Job: keep a sliding piston from turning in its bore, and stop it at its home end. Datum is the flat seat on the block above the bore, depths downward.

- The block has a 2.98 mm hole from the seat into the bore, whose wall starts at 4 mm.
- The piston's lengthwise slot is 3.1 mm wide, with its floor at 6.4 mm. It slides 35 mm along the pin; the slot's closed end strikes it.
- Above the seat lies a 3 mm plate with a 6 mm hole around the pin. Nothing may stand out above that plate.

If the control fails, the motor can press the piston on the pin with 140 N. The bore carries helium and must stay free of loose parts. 300 a year.

The depth matters most: too deep and the pin rubs on the slot's floor, too shallow and it barely guides. So the pin has a head, 5 mm across and 2 mm high, and is pressed in until the head seats. The 6 mm shank then ends 0.4 mm above the slot's floor and reaches about 1.9 mm into the piston. The head stays 1 mm below the plate's top.

The shank is 3 mm, which gives 0.02 mm of press in the hole and 0.1 mm of play in the slot. With 140 N about 1 mm out from the bore's wall, bending is 140 / 2.65 = 53 MPa, well within 303 stainless. The tip has a small chamfer to start it in the hole. Turned from the tip and parted off, it is one operation on bar.

The part in build123d (millimetres):

```python
"""Guide pin."""

from build123d import *

EDGE = 0.3  # broken edge and lead-in
DOWEL = 3
GUIDE_PIN_L = 6
GUIDE_HEAD = (5, 2)


def section(points):
    """Half section of a turned piece, as (radius, z)."""
    with BuildSketch(Plane.XZ) as sketch:
        Polygon(*points, align=None)
    return sketch.sketch


GUIDE_PIN = [(0, -GUIDE_PIN_L), (DOWEL / 2 - 0.2, -GUIDE_PIN_L), (DOWEL / 2, EDGE - GUIDE_PIN_L), (DOWEL / 2, 0), (GUIDE_HEAD[0] / 2, 0), (GUIDE_HEAD[0] / 2, GUIDE_HEAD[1] - EDGE),
             (GUIDE_HEAD[0] / 2 - EDGE, GUIDE_HEAD[1]), (0, GUIDE_HEAD[1])]

with BuildPart() as pin:  # pressed in up to its head
    revolve(section(GUIDE_PIN), Axis.Z)

result = pin.part
```
